- Keeps fingers and leaves out of a ducted fan's inlet on an outdoor sprayer.
- Fan: 71 mm bore, flange 88 mm square, M4 through-screws on a 76 mm square. The blades turn at 28,000 rpm, 15 mm behind the flange's face; the hub's tip comes within 4 mm of it.
- A fingertip must not reach the blades, and 10 N on any one spot must not push the guard onto the hub.
- The fan loses throw with every bit of inlet that is covered.
- Damp air with disinfectant mist.
- 150 a year.

Safety and airflow pull against each other here. Slots 6 mm wide stop a fingertip within 10 mm, and the blades are 15 mm away, so 6 mm is as open as I dare go. Eight slots at 8 mm pitch leave bars of 2 mm. Together they open about 2,780 mm² of the bore's 3,960, or 70%; the rest is the price of the guard.

The bars are thin, so they need a stiff, rust-free metal: 304 stainless, 1.2 mm thick. Ten newtons in the middle of a 70 mm bar, held at both ends, give 10 × 70 / 8 = 88 N·mm and 182 MPa, just below yield, and bend it 0.3 mm, well short of the hub.

The slots' lengths follow a 71 mm circle. The outline copies the fan's flange, and the fan's own screws hold it. Laser cutting makes it in one pass, without a punch tool.

The model, in build123d:

```python
"""Fan guard."""

import math
from build123d import *

CLEAR = {3: 3.4, 4: 4.5, 5: 5.5, 6: 6.6, 8: 9}  # ISO 273 medium
FAN_D = 70
FAN_FLANGE = 88
FAN_HOLES = 76
ON = (Align.CENTER, Align.CENTER, Align.MIN)
UNDER = (Align.CENTER, Align.CENTER, Align.MAX)


def corners(length, width, x=0, y=0):
    return [(x + a * length / 2, y + b * width / 2) for a, b in ((-1, -1), (1, -1), (1, 1), (-1, 1))]


def holes(plane, spots, d, depth, way=-1):
    """Cuts round holes from the plane, against its normal unless way is 1."""
    with Locations(*[plane.location * Pos(*spot) for spot in spots]):
        Cylinder(d / 2, depth, align=UNDER if way < 0 else ON, mode=Mode.SUBTRACT)


FAN_SCREWS = corners(FAN_HOLES, FAN_HOLES)
GUARD_T = 1.2

with BuildPart() as guard:
    with BuildSketch():
        RectangleRounded(FAN_FLANGE, FAN_FLANGE, 6)
        for y in range(-28, 29, 8):
            with Locations((0, y)):
                SlotOverall(round(2 * math.sqrt((FAN_D / 2 + 1) ** 2 - y * y)) - 2, 6, mode=Mode.SUBTRACT)
    extrude(amount=GUARD_T)
    holes(Plane.XY, FAN_SCREWS, CLEAR[4], GUARD_T, 1)

result = guard.part
```
